- Foot of a hand pump for acids and solvents. It joins the pump's passages. Heights are from the bottle's rim, distances from the pump's axis.
- Bottle: GL45, throat 30 mm. The collar pressing on it has a 38.9 mm hole and a lip 2.6 mm up.
- Below: an M12 × 1 intake valve sealing at 13 mm; a 5 mm return tube, 11 mm off axis.
- Spout side: 7.2 mm spigots with 7 × 1.5 O-rings, at 28 mm (discharge) and 16 mm (return). The upper one's seat ends 9 mm from the axis.
- Opposite, at 28 mm: a 7.2 mm vent plug.
- Top: the piston lands at 35 mm; its 3.4 mm nose reaches 5.5 mm lower. A 22 mm glass foot and guard surround it, under an M27 × 1.5 nut pressing at 47.5 mm.
- A second such nut clamps the drum's 2 mm deck at 35 mm; key slot 6.3 × 33.3 mm.
- 2 bar; 20 N sideways 295 mm up; steam at 121 °C; 20,000 a year.

Five passages must meet in one clean body that also carries 20 × 295 = 5,900 N mm at the rim. PFA resists the acids and solvents and bears the steam. It is injection moulded, with straight pins for the passages.

- A 42 mm flange seals on the rim. The 38.6 mm hub above it lets the collar turn.
- The riser, 4 mm near its top, runs straight up from the intake thread. The 3 mm discharge port leaves it with its upper edge at 29.5 mm, just where the piston's nose ends, so little air stays behind.
- A solid block would sink as it cooled. Two thin decks are tied instead by three 2.2 mm cross ribs and a web, which carry the side load. Their strength in PFA is to be tested.
- The cup ends at 47 mm, 0.5 mm below the nut's face, so the nut clamps the glass and guard.
- Two dogs key the drum. They are 1.4 mm high, less than its deck, so its nut bears on the deck.
- The return socket narrows from 4.95 to 4.8 mm to grip the tube.

The model, in CadQuery:

```python
"""Valve block. Origin on the bottle's rim. The riser feeds the cylinder and the discharge port; return and vent lead into the bottle."""

import math

import cadquery as cq

PLAY = 0.15  # a side, between mouldings
TIGHT = 0.2  # on the diameter, in moulded push fits
SNUG = 0.05  # on the diameter, in what fingers push home
RIM_Z, FLOOR_Z = 19, 54  # the bottle's rim and the cylinder's floor, over the collar's underside
PORT_Z = 47  # discharge port and vent, over the collar's underside too
FOOT_D = 22
RIM_R, RIM_BORE_R, RIM_T = 21, 16, 2.5  # the flange that seals on the GL45 rim
HUB_R, HUB_H, DECK_R, DECK_T = 19.3, 5.2, 18.5, 2
CUP_D = 27
CUP_H = 12
WEB_R = 18
WEB_T = 2.2
DOG_W, DOG_R, DOG_H = 6, 16.5, 1.4  # lower than the drum's deck
INTAKE_D, INTAKE_TOP, RISER_D, SIDE_X, PORT_GAP, PORT_D = 12, 13, 4, 11, 12, 3
SOCKET_X = 18
GLAND_X = 14.2
SOCKET_FLOOR = 9
GLAND_D = 9.6
NOSE_D = 7.2
VENT_D = 7
RETURN_D = 5
RETURN_IN = 9.5
RETURN_GRIP = 3.5


def spin(*points, on=cq.Plane.XZ()):
    """Revolves an (r, z) profile about the plane's upright axis."""
    return cq.Workplane(on).polyline(points).close().revolve(360, (0, 0, 0), (0, 1, 0))


def along_x(way, z=0):
    """The plane for a profile whose axis runs along +x or -x at height z."""
    return cq.Plane(origin=(0, 0, z), xDir=(0, 1, 0), normal=(0, 0, -way))


def block_ways():
    """The upright passages: intake and riser, return, vent."""
    floor, port = FLOOR_Z - RIM_Z, PORT_Z - RIM_Z
    intake = spin((0, 0), (INTAKE_D / 2, 0), (INTAKE_D / 2, INTAKE_TOP), (RISER_D / 2 + 0.25, INTAKE_TOP), (RISER_D / 2, floor - 0.6),
                  (RISER_D / 2 + 0.3, floor), (0, floor))
    r, grip, land = (RETURN_D - SNUG) / 2, (RETURN_D - TIGHT) / 2, RETURN_IN - RETURN_GRIP
    back = spin((0, 0), (r + 0.5, 0), (r + 0.5, HUB_H - DECK_T), (r, HUB_H - 1.6), (r, land - 0.7), (grip, land), (grip, RETURN_IN),
                (PORT_D / 2, RETURN_IN), (PORT_D / 2, port - PORT_GAP), (0, port - PORT_GAP), on=cq.Plane.XZ(origin=(-SIDE_X, 0, 0)))
    vent = spin((0, 0), (1.7, 0), (1.3, port), (0, port), on=cq.Plane.XZ(origin=(SIDE_X, 0, 0)))
    return intake.union(back).union(vent)


def block_sockets():
    """The level sockets: discharge and return, each with an O-ring gland, and the vent."""
    port = PORT_Z - RIM_Z
    nose = NOSE_D / 2 + PLAY
    mouth = [(nose - 0.1, SOCKET_FLOOR), (nose, GLAND_X), (GLAND_D / 2, GLAND_X), (GLAND_D / 2, SOCKET_X - 0.8),
             (GLAND_D / 2 + 0.35, SOCKET_X), (GLAND_D / 2 + 0.4, DECK_R), (0, DECK_R)]
    discharge = spin((0, 0), (PORT_D / 2, 0), (PORT_D / 2 + 0.1, SOCKET_FLOOR), *mouth, on=along_x(-1, port))
    back = spin((0, SOCKET_FLOOR), *mouth, on=along_x(-1, port - PORT_GAP))
    vent = spin((0, 9.2), (VENT_D / 2, 9.2), (VENT_D / 2, SOCKET_X), (0, SOCKET_X), on=along_x(1, port))
    return discharge.union(back).union(vent)


floor, port, under = FLOOR_Z - RIM_Z, PORT_Z - RIM_Z, HUB_H - DECK_T
block = spin(
    (RIM_BORE_R, 0), (RIM_R - 0.05, 0), (RIM_R, RIM_T), (HUB_R, RIM_T), (HUB_R, HUB_H - 0.2), (8.2, HUB_H), (8.2, INTAKE_TOP + 1),
    (4.2, INTAKE_TOP + 2.2), (4.2, floor - 2.5), (DECK_R, floor - 2.2), (DECK_R, floor), (CUP_D / 2, floor), (CUP_D / 2, floor + CUP_H),
    (FOOT_D / 2 + 0.3, floor + CUP_H), (FOOT_D / 2 + PLAY, floor), (0, floor), (0, under), (RIM_BORE_R - 0.2, under))

# two dogs key the drum
deck = cq.Workplane("XY", origin=(0, 0, floor))
dogs = deck.rect(DOG_W, 2 * DOG_R).extrude(DOG_H).cut(deck.circle(CUP_D / 2 - 1).extrude(DOG_H))
block = block.union(dogs)

# three cross ribs carry side loads on the cylinder
root = WEB_T / 2
tip = root - WEB_R / math.tan(math.radians(89.3))
ribs = cq.Workplane("XY", origin=(0, 0, HUB_H - 1))
for x in (-SIDE_X, 0, SIDE_X):
    ribs = ribs.polyline([(x - root, 0), (x - tip, -WEB_R), (x + tip, -WEB_R),
                          (x + root, 0), (x + tip, WEB_R), (x - tip, WEB_R)]).close()
ribs = ribs.extrude(floor - HUB_H)
ribs = ribs.intersect(cq.Workplane("XY", origin=(0, 0, HUB_H - 1)).circle(WEB_R - 0.1).extrude(floor - HUB_H))
block = block.union(ribs)

# web that ties the side passages to the riser
web = cq.Workplane("XY", origin=(0, 0, HUB_H - 1)).box(2 * SIDE_X + 4, WEB_T, floor - HUB_H, centered=(True, True, False))
block = block.union(web)

for z in (port, port - PORT_GAP):
    block = block.union(spin((0, 7.2), (5.4, 7.4), (5.4, 12), (6.6, 13), (6.6, SOCKET_X - 0.1), (5, SOCKET_X), (0, SOCKET_X),
                             on=along_x(-1, z)))
block = block.union(spin((0, 1), (3.8, 1), (3.8, 8), (0, 8), on=along_x(-1, port)))
block = block.union(spin((0, 7), (5.4, 7.5), (5.4, SOCKET_X - 0.1), (0, SOCKET_X), on=along_x(1, port)))
for x, r, top in ((-SIDE_X, 4.2, port - PORT_GAP - 2), (SIDE_X, 3.5, port)):
    block = block.union(cq.Workplane("XY", origin=(x, 0, under)).circle(r).extrude(top - under))

result = block.cut(block_ways()).cut(block_sockets())
```
